A cooling cabinet's sheet-steel roof rests on six supports above the frame's top rails and comes off for service. Design the support.

- Below: a welded steel rail, 50 wide, with a flat of 40 on top.
- Above: the roof's underside, 25 above the rail. The roof is 1.5 thick and has a 6 mm hole over each support.
- The roof is screwed down from above; nobody can reach underneath.
- Load: the roof weighs about 10 kg, so 17 N each.
- Indoors. The frame is powder coated after welding.
- 1,800 a year.

The support has to set a height and hold a screw that is driven from above. One solid piece does both: a 25 mm length of 16 mm round S235 bar, sawn, drilled and tapped M5 right through. It welds directly to the rail. A tube spacer with a separate nut would add a part that someone has to hold.

M5 suits the roof's 6 mm hole. The 16 mm diameter leaves 5.5 of steel round the thread and sits well inside the 40 flat, with room for a weld all round. The load hardly matters.

The thread is masked while the frame is powder coated. The roof's hole gives the screw only 0.5 of play each way, so the welding jig must place the six bosses that closely.

The model, in CadQuery:

```python
"""Roof boss."""

import cadquery as cq

ROOF_BOSS = 25
ROOF_TAP = 5  # tapped, pitch 0.8

result = cq.Workplane("XY").circle(16 / 2).circle(ROOF_TAP / 2).extrude(ROOF_BOSS)
```
